This is the inner half of the gearbox that drives one wheel of a small robot car. Datum: the output axis is z, toward the wheel; the halves meet at z = 0; the motor lies at -x.
- Output shaft: 5.79 across at z = 0, narrowing 0.6 degrees a side toward -z; 190 rpm; presses its bore with up to 16 N.
- Second gear on that shaft: back at z -1.4, 18.8 across; pushes inward with up to 4.5 N.
- Steel pin 2 across at x -11.25, its end at z -7.8; carries a crown gear 15.7 across with its back at z -4.2.
- Motor along x: 20.1 across, 15.1 over flats, boss 6.1, face at x -26.5. A strap with a 3.6 x 4 window at x -31.6 holds it.
- Lid with two 1.5 pegs, 2 long, at (8.35, ±8.35), and pilot holes at (-24, ±8.3) for two 1.7 x 10 tapping screws, heads 3.2 across.
- Mounting: M3 at (-20, ±8.75), clamped at z -9.4, standing on a plate 13 from the axis.
- Greased, indoors; 40,000 a year.

Bearings, pin seat and motor cradle all open toward the parting plane, so one ABS moulding from a plain two-plate mould holds them. Walls are 1.3, thinning to 1.05 round the motor and to 0.7 between each counterbore and the mounting hole beside it, with 0.65 radii in the inside corners.

The shaft runs directly in the plastic. A boss makes its bore 4.8 long, and 16 N over 5.7 × 4.8 mm is 0.6 MPa. The bore follows the shaft's taper with 0.15 of play. Above the boss, part of a ring rises to z -1.5 and takes the second gear's thrust. A full ring would run into the crown gear, which reaches x -3.4, so it stops at x -1.5.

The pin is pressed 3.5 deep into its own boss, where three crush ribs take up tolerance. Half a sleeve, 11 long, cradles the motor, and a ramped hook outside it catches the strap. Ribs on both edges reach 13 from the axis, so the gearbox can stand on either. Two counterbored holes take the screws into the lid.

CAD program (CadQuery, mm):

```python
"""Gearbox base."""

import math
import cadquery as cq

SIDES = (-1, 1)
DRAFT, PIN_DRAFT = 1, 0.6
WHEEL_R = 33
SHEET = 3
LOWER_Z = 17
BOX_HALF_W, BOX_HALF_T = 11.2, 9.4
BOX_CORNER = 5
BOX_WALL = 1.3
BOX_FILLET = BOX_WALL / 2  # in the inside corners
MOTOR_X = -26.5
SLEEVE_L, SLEEVE_HALF_T = 11, 8.7
MOUNT_X, MOUNT_Y, MOUNT_D = -20, 8.75, 3.3
MOUNT_HOLES = [(MOUNT_X, side * MOUNT_Y) for side in SIDES]
SEAT_Y, SEAT_RIBS = WHEEL_R - LOWER_Z - SHEET, ((-5.1, 1.3), (0, 3), (5.1, 1.3))  # distance from the axis; each rib's x from the mounting holes, and its width
CASE_SCREWS, CASE_SCREW_Z = [(-24, side * 8.3) for side in SIDES], -4.4
PEG_AT, PEG_D, PEG_L = 8.35, 1.5, 2
LUG_X, LUG_W, LUG_T = 14, 5.4, 3
HOOK_X, HOOK_L, HOOK_W, HOOK_H = -31.5, 3.4, 3.6, 0.8
PIN_X = -11.25
PIN_D = 2
PIN_Z = -7.8
MOTOR_D = 20.1
MOTOR_FLATS = 15.1
MOTOR_BOSS_D = 6.1
CROWN_Z = -4.2
SECOND_Z = -1.4
OUTPUT_Z = 5.3
END_PLAY = 0.1
RUN_PLAY = 0.15  # on the diameter, in every running bore
SEAT_D = 5.9
GRIP = 0.02
CRUSH, CRUSH_R = 0.1, 0.3  # height and radius of the crush ribs in the pressed bores


def pin_socket(d, depth):
    """A pressed bore for a steel pin, with crush ribs. Stands on z = 0."""
    r = (d - GRIP) / 2
    ribs = cq.Workplane().polarArray(r + CRUSH_R - CRUSH, 0, 360, 3).circle(CRUSH_R).extrude(depth)
    return cq.Workplane().circle(r).extrude(depth).cut(ribs)


def core_pins(places, d, z0, z1):
    """Moulded holes of d at z0, which narrow toward z1."""
    return cq.Workplane(origin=(0, 0, z0)).pushPoints(places).circle(d / 2).extrude(z1 - z0, taper=PIN_DRAFT)


def seat_d(z):
    """The drafted output shaft's diameter at z, under its gear."""
    return SEAT_D - 2 * (OUTPUT_Z - z) * math.tan(math.radians(PIN_DRAFT))


def drafted_block(x0, x1, half_w, height, corner=0):
    """Stands on z = 0 and narrows toward height, which may be negative."""
    plan = cq.Sketch().rect(x1 - x0, 2 * half_w)
    if corner:
        plan = plan.vertices(">X").fillet(corner)
    return cq.Workplane(origin=((x0 + x1) / 2, 0, 0)).placeSketch(plan).extrude(height, taper=DRAFT)


def rod(r, length):
    """A cylinder along x, centred on the origin."""
    return cq.Workplane().cylinder(length, r).rotate((0, 0, 0), (0, 1, 0), 90)


def cradle(x0, x1, r, half_t, side):
    """Half of a motor-shaped prism along x, with drafted ends."""
    return rod(r, -4 * x0).intersect(drafted_block(x0, x1, r + 2, side * half_t))


def outermost(side):
    """Selects the face farthest from the parting plane."""
    return ">Z" if side > 0 else "<Z"


def motor_room(side):
    room = cradle(MOTOR_X - SLEEVE_L - 3, MOTOR_X + 0.1, MOTOR_D / 2 + 0.05, MOTOR_FLATS / 2 + 0.05, side)
    end_edges = room.faces(">X").edges().filter(lambda edge: abs(edge.Center().z) > BOX_FILLET)
    return room.faces(outermost(side)).edges("|X").add(end_edges).fillet(BOX_FILLET)


def gear_room(side):
    inner = BOX_HALF_W - BOX_WALL
    back, neck_x, neck_y = MOTOR_X + BOX_WALL + 0.1, MOUNT_X + 2.8, 5.7
    outline = (
        cq.Workplane()
        .polyline([(0, inner), (neck_x, inner), (neck_x, neck_y), (back, neck_y),
                   (back, -neck_y), (neck_x, -neck_y), (neck_x, -inner), (0, -inner)])
        .threePointArc((inner, 0), (0, inner))
        .close()
    )
    plan = cq.Sketch().face(outline.val()).vertices("not >X").fillet(1.5 * BOX_FILLET)
    return (
        cq.Workplane()
        .placeSketch(plan)
        .extrude(side * (BOX_HALF_T - BOX_WALL), taper=DRAFT)
        .faces(outermost(side))
        .edges()
        .fillet(BOX_FILLET)
    )


def gearbox_shell(side):
    """What base (side -1) and lid (side 1) share: walls, seat ribs, motor sleeve, strap hook and mounting holes."""
    shell = (
        drafted_block(MOTOR_X, BOX_HALF_W, BOX_HALF_W, side * BOX_HALF_T, BOX_CORNER)
        .faces(outermost(side))
        .edges()
        .fillet(0.5)
    )
    for x, width in SEAT_RIBS:  # on both edges, so that either may stand on the plate
        shell = shell.union(drafted_block(MOUNT_X + x - width / 2, MOUNT_X + x + width / 2, SEAT_Y, side * BOX_HALF_T))
    shell = shell.union(cradle(MOTOR_X - SLEEVE_L, MOTOR_X + 1, BOX_HALF_W - 0.05, SLEEVE_HALF_T, side))
    hook = (  # the strap rides up the ramp and drops behind it
        cq.Workplane("XZ")
        .polyline([(x, side * z) for x, z in ((HOOK_X - HOOK_L / 2, SLEEVE_HALF_T), (HOOK_X + HOOK_L / 2, SLEEVE_HALF_T),
                                              (HOOK_X + HOOK_L / 2, SLEEVE_HALF_T + HOOK_H), (HOOK_X + 0.7, SLEEVE_HALF_T + HOOK_H))])
        .close()
        .extrude(HOOK_W / 2, both=True)
    )
    return (
        shell.union(hook)
        .cut(gear_room(side))
        .cut(motor_room(side))
        .cut(rod(MOTOR_BOSS_D / 2 + 0.05, 4).translate((MOTOR_X, 0, 0)))
        .cut(core_pins(MOUNT_HOLES, MOUNT_D, 0, side * BOX_HALF_T))
    )


floor = BOX_WALL - BOX_HALF_T
base = gearbox_shell(-1)
for x, r, top in ((0, 4.2, CROWN_Z - 0.4), (PIN_X, 2.3, CROWN_Z - END_PLAY)):
    base = base.union(cq.Workplane(origin=(x, 0, floor)).circle(r).extrude(top - floor, taper=DRAFT))
floor_face = base.faces("|Z").filter(lambda face: abs(face.Center().z - floor) < 0.01).val()
base = base.newObject([edge for wire in floor_face.innerWires() for edge in wire.Edges()]).fillet(BOX_FILLET)  # the bosses' roots

# takes the wheel's inward thrust, through the second gear's hub
thrust_r, thrust_x = 4.1, -1.5
thrust_y = math.sqrt(thrust_r**2 - thrust_x**2)
thrust = (
    cq.Workplane(origin=(0, 0, CROWN_Z - 0.4))
    .moveTo(thrust_x, -thrust_y)
    .threePointArc((thrust_r, 0), (thrust_x, thrust_y))
    .close()
    .extrude(SECOND_Z - END_PLAY - CROWN_Z + 0.4, taper=DRAFT)
)
lug = (
    cq.Workplane()
    .moveTo(LUG_X - 3.7, -LUG_W / 2)
    .lineTo(LUG_X, -LUG_W / 2)
    .threePointArc((LUG_X + LUG_W / 2, 0), (LUG_X, LUG_W / 2))
    .lineTo(LUG_X - 3.7, LUG_W / 2)
    .close()
    .extrude(-LUG_T, taper=DRAFT)
    .moveTo(LUG_X, 0)
    .hole(2 * 1.4)
)
pegs = cq.Workplane().pushPoints([(PEG_AT, b * PEG_AT) for b in SIDES]).circle(PEG_D / 2 + 0.06).extrude(-(PEG_L + 0.5))
base = (
    base.union(thrust)
    .union(lug)
    .cut(core_pins([(0, 0)], seat_d(0) + RUN_PLAY, 0, -BOX_HALF_T))
    .cut(pin_socket(PIN_D, -PIN_Z).translate((PIN_X, 0, PIN_Z)))
    .cut(pegs)
)
for d, mouth in ((2, 0), (3.5, -BOX_HALF_T)):  # clearance holes and counterbores
    base = base.cut(core_pins(CASE_SCREWS, d, mouth, CASE_SCREW_Z))

result = base
```
